This lever turns a servo's output into a push or pull, and must take a stall of 0.64 N m. It fits a shaft with a 23-tooth spline, 5.9 mm over the teeth and 5.25 mm at their roots, and is held by a 2.6 mm screw in the shaft's end, with a head 6 mm across and 1.7 mm high; the servo's case lies 3.8 mm below that end. Users pin their linkage at 21 mm from the axis with a 3.5 mm pin, or hook 1.2 mm wire in at several shorter reaches between 10 and 18 mm. Make it for 50,000 servos a year, used indoors.

At 21 mm the stall is a force of 30 N. Glass-filled nylon takes that in a thin arm, and one moulding forms spline, hub and holes together.

The socket is 3.5 mm deep, so the hub stops 0.3 mm above the case. Less the lead-ins, about 2.8 mm of full teeth engage. The torque puts 0.64 N m / 2.8 mm = 230 N on them, near 11 MPa over 23 flanks. The hub is 9.6 mm across, with 1.8 mm of wall round the spline.

The arm lies just above the shaft's end. It is 2.5 mm thick and tapers from 11.2 to 5.8 mm wide. At the hub's edge it bends at 30 x 16.2 / 42 mm³ = 12 MPa.

The screw's head sinks flush into a 7 mm recess and pulls on a 1 mm floor. The tip hole is 3.6 mm, and four 1.3 mm holes at 10.5 to 18 mm take the wire.

The model, in CadQuery:

```python
"""Horn. Z runs outward along the shaft from the hub's end next to the case; the shaft's end is at z = 3.49.

HORN_Z, ARM_Z, HORN_SEAT_Z and SPLINE_TOP are heights above the servo's bottom.
"""

from math import acos, cos, radians, sin, tan
import cadquery as cq

LEAD_IN = 0.3
PLAY = 0.1
PUSH = 0.01
SPLINE_TEETH = 23
SPLINE_D = 5.9
SPLINE_ROOT = 5.25
SPLINE_TOP = 43.34
HORN_Z, ARM_Z, ARM_T = 39.85, 43.5, 2.5
HUB_D, ROOT_R, TIP_R, REACH, TIP_HOLE = 9.6, 5.6, 2.9, 21, 3.6
HORN_HOLES, HORN_HOLE_D, HORN_HOLE_CHAMFER, HUB_BLEND = (10.5, 13, 15.5, 18), 1.3, 0.2, 0.5
HORN_RECESS_D, HORN_SEAT_Z = 7, 44.3
HORN_SCREW_D = 2.6


def boss(d, z0, z1, angle):
    """A round boss or cored hole on the Z axis, d across at z0 and narrowing toward z1."""
    high = abs(z1 - z0)
    cone = cq.Solid.makeCone(d / 2, d / 2 - high * tan(radians(angle)), high, cq.Vector(0, 0, z0), cq.Vector(0, 0, z1 - z0))
    return cq.Workplane(obj=cone)


def serration(count, outer, root):
    """Corners of straight V teeth with flat tips and roots, for the spline."""
    step = 360 / count
    corners = [(d / 2, step * (k + part)) for k in range(count) for d, part in ((outer, -0.12), (outer, 0.12), (root, 0.38), (root, 0.62))]
    return [(r * cos(radians(a)), r * sin(radians(a))) for r, a in corners]


def pear(plane, x0, r0, x1, r1):
    """Two circles on the X axis, joined by their tangents."""
    a = acos((r0 - r1) / (x1 - x0))
    big, small = [[(x + r * cos(a), side * r * sin(a)) for side in (1, -1)] for x, r in ((x0, r0), (x1, r1))]
    return (
        plane.moveTo(*big[0])
        .threePointArc((x0 - r0, 0), big[1])
        .lineTo(*small[1])
        .threePointArc((x1 + r1, 0), small[0])
        .close()
    )


arm, high = ARM_Z - HORN_Z, ARM_Z + ARM_T - HORN_Z
underside = cq.Workplane(cq.Plane(origin=(0, 0, arm), xDir=(1, 0, 0), normal=(0, 0, -1)))
top = cq.Workplane("XY", origin=(0, 0, high))

horn = (
    pear(cq.Workplane("XY", origin=(0, 0, arm)), 0, ROOT_R, REACH, TIP_R)
    .extrude(high - arm, taper=1)
    .faces(">Z")
    .edges()
    .fillet(LEAD_IN)
)
horn = (
    horn.union(boss(HUB_D, arm, 0, 1))
    .edges("%CIRCLE")
    .filter(lambda e: abs(e.radius() - HUB_D / 2) < 0.01)
    .fillet(HUB_BLEND)
)
horn = (
    horn.copyWorkplane(underside)
    .pushPoints([(r, 0) for r in HORN_HOLES])
    .cskHole(HORN_HOLE_D, HORN_HOLE_D + 2 * HORN_HOLE_CHAMFER, 90)
)
horn = horn.copyWorkplane(top).pushPoints([(REACH, 0)]).hole(TIP_HOLE)
horn = horn.cut(boss(HORN_RECESS_D, high, HORN_SEAT_Z - HORN_Z, 2))

# socket for the 23-tooth servo spline
socket = (
    cq.Workplane("XY")
    .polyline(serration(SPLINE_TEETH, SPLINE_D + PUSH, SPLINE_ROOT + PUSH))
    .close()
    .extrude(SPLINE_TOP - HORN_Z)
)
horn = horn.cut(socket).cut(boss(SPLINE_D + 2 * PLAY, 0, 2 * LEAD_IN, 45))
horn = horn.copyWorkplane(top).pushPoints([(0, 0)]).hole(HORN_SCREW_D + 2 * PLAY)

result = horn
```
